- Holds a multicopter's battery on top of its spray tank. The pack is changed several times a day, in gloves, from the tail.
- Datum: the tank's top, midway between four M6 studs at x, y = ±122; x to the tail, z up. Nuts clamp the part to the tank there.
- Pack: 224 x 160 x 76 mm, 4 kg, lower edges rounded to 3 mm, its middle at x = 10. A handle at its tail takes a 20 mm strap.
- It slides on two strips, 1 mm thick and 20 mm wide, stuck to this part at y = ±61.
- The frame is 88 mm above the tank. Two rubber bumpers hold the pack's front end down.
- The tank's top has three round-bottomed grooves along x, 3 mm deep and 30 mm wide, at y = 0 and ±61. They keep their full depth from x = -102 to 154.
- Landing: three times the pack's weight, 118 N. It may not slide out if the strap is forgotten.
- 400 a year.

A gloved user can't see into the gap, so the tray has to guide the pack and catch it. One piece of 2 mm 5052, laser-cut and bent, does both.

Side lips 14 mm high stand 162 mm apart, 1 mm clear of the pack on each side. Their tail ends flare out by 25 degrees to steer it in. A bent-up stop ends its travel at the front.

Behind the pack two ramps rise nearly 4 mm above its underside. The way in is a gentle 20 degrees, and the side that faces the pack is 40, so it rides over, drops, and stays even without the strap. Lifting the handle tilts the pack by about 1.2 degrees, which raises its tail 4.7 mm and frees it. The ramps' tips dip into the tank's grooves, so the pack can't catch on them.

At the tail a 6 mm bar behind a slot takes the strap. Four arms with 6.6 mm holes reach the studs. Two large windows save weight in the floor. The tank carries the bars across it, but the 29 mm rails under the strips bridge the grooves. Even with half the landing load, 59 N, at the middle of an 86 mm window, a rail bears 59 x 86 / 4 = 1270 N mm, or 66 MPa, and 5052-H32 yields at about 190 MPa.

The part in build123d (millimetres):

```python
"""Battery tray."""

import math
from build123d import *

CLEAR = {3: 3.4, 4: 4.5, 5: 5.5, 6: 6.6, 8: 9}  # ISO 273 medium
HANGER = 122
HANGER_STUD = 6
HANGERS = [(x, y) for x, y in ((-HANGER, -HANGER), (HANGER, -HANGER), (HANGER, HANGER), (-HANGER, HANGER))]
TRAY_T, TRAY_BEND, TRAY_LIP = 2, 2, 14
LIP_X, WING_L, WING_FLARE = (-65, 60), 24, 25  # the lips' flared ends steer the pack in
HUMP_H, HUMP_SLOPES, HUMP_W = 4, (40, 20), 16  # the pack rides in over two ramps and drops behind them
PAD_T = 1
PAD_Y = 61
STRAP_W = 20
STRAP_BAR = (128, 134)
BATTERY = (224, 160, 76)
BATTERY_X = 10
BATTERY_TAIL = BATTERY_X + BATTERY[0] / 2


def tan(angle):
    return math.tan(math.radians(angle))


def polar(radius, angle, side=0):
    """The place at that radius along a ray, and so far to the left of it."""
    c, s = math.cos(math.radians(angle)), math.sin(math.radians(angle))
    return (radius * c - side * s, radius * s + side * c)


def ear(start, end, width):
    """Adds a round-ended strip between two centres to the open sketch."""
    start, end = Vector(start), Vector(end)
    with Locations((start + end) / 2):
        SlotCenterToCenter((end - start).length, width, math.degrees(math.atan2(end.Y - start.Y, end.X - start.X)))


def bent(corners, thickness, radius, plane):
    """Section of a bent strip. corners: one face; the metal lies to the left of it."""
    points = [Vector(*p) for p in corners]
    normals = [Vector(a.Y - b.Y, b.X - a.X).normalized() for a, b in zip(points, points[1:])]
    other = [p + (m + n) * (thickness / (1 + m.dot(n))) for p, m, n in zip(points, normals[:1] + normals, normals + normals[-1:])]
    with BuildSketch(plane) as strip:
        Polygon(*points, *other[::-1], align=None)
        for right, left, m, n in zip(points[1:], other[1:], normals, normals[1:]):
            for corner, size in zip((right, left) if m.cross(n).Z > 0 else (left, right), (radius + thickness, radius)):
                fillet(strip.vertices().sort_by_distance(corner)[0], size)
    return strip.sketch


TRAY_HALF = BATTERY[1] / 2 + 1 + TRAY_T  # to the outside of a lip
TRAY_NOSE, TRAY_STOP_W = BATTERY_X - BATTERY[0] / 2 - 0.5 - TRAY_T, 70
TRAY_ROUND = TRAY_T + TRAY_BEND  # outside a bend
HUMP_FOOT, HUMP_TOP = BATTERY_TAIL - 2, PAD_T + HUMP_H
HUMP_CREST = HUMP_FOOT + HUMP_TOP / tan(HUMP_SLOPES[0])
HUMP = [(HUMP_FOOT, 0), (HUMP_CREST, HUMP_TOP), (HUMP_CREST + (HUMP_TOP + TRAY_T) / tan(HUMP_SLOPES[1]), -TRAY_T)]
WING_X, WING_Z = LIP_X[1] + 2 * TRAY_ROUND, TRAY_ROUND + 1  # where a lip's end bends out, and its lower edge


def tray_floor():
    half, nose, tail = TRAY_HALF - TRAY_ROUND - TRAY_T, TRAY_NOSE + TRAY_ROUND + TRAY_T, HUMP_FOOT - 2 * TRAY_ROUND
    with BuildSketch() as floor:
        with Locations(((nose + tail) / 2, 0)):
            RectangleRounded(tail - nose, 2 * half, 3)
            with GridLocations(100, 0, 2, 1):
                RectangleRounded(86, 96, 10, mode=Mode.SUBTRACT)
        for x, y in HANGERS:
            ear((tail - 9 if x > 0 else nose + 16, math.copysign(half - 4, y)), (x, y), 18)
        with Locations(*HANGERS):
            Circle(CLEAR[HANGER_STUD] / 2, mode=Mode.SUBTRACT)
        with Locations((STRAP_BAR[1], 0)):
            RectangleRounded(STRAP_BAR[1] - tail + 6, STRAP_W + 16, 4, align=(Align.MAX, Align.CENTER))
        with Locations((STRAP_BAR[0] - 2, 0)):
            SlotCenterToCenter(STRAP_W, 4, 90, mode=Mode.SUBTRACT)
    return floor.sketch


flare = polar(WING_L, WING_FLARE)
with BuildPart() as tray:
    extrude(tray_floor(), TRAY_T)
    extrude(bent([(TRAY_NOSE, TRAY_LIP), (TRAY_NOSE, 0), (TRAY_NOSE + 10, 0)], TRAY_T, TRAY_BEND, Plane.XZ), TRAY_STOP_W / 2, both=True)
    extrude(bent([(TRAY_HALF - 10, 0), (TRAY_HALF, 0), (TRAY_HALF, TRAY_LIP)], TRAY_T, TRAY_BEND, Plane.YZ.offset(LIP_X[0])), LIP_X[1] - LIP_X[0])
    inside = TRAY_HALF - TRAY_T
    extrude(bent([(LIP_X[1], inside), (WING_X, inside), (WING_X + flare[0], inside + flare[1])], TRAY_T, TRAY_BEND, Plane.XY.offset(WING_Z)), TRAY_LIP - WING_Z)
    extrude(bent([(HUMP_FOOT - 12, 0), *HUMP], TRAY_T, TRAY_BEND, Plane.XZ.offset(-PAD_Y)), HUMP_W / 2, both=True)
    mirror(about=Plane.XZ)

result = tray.part
```
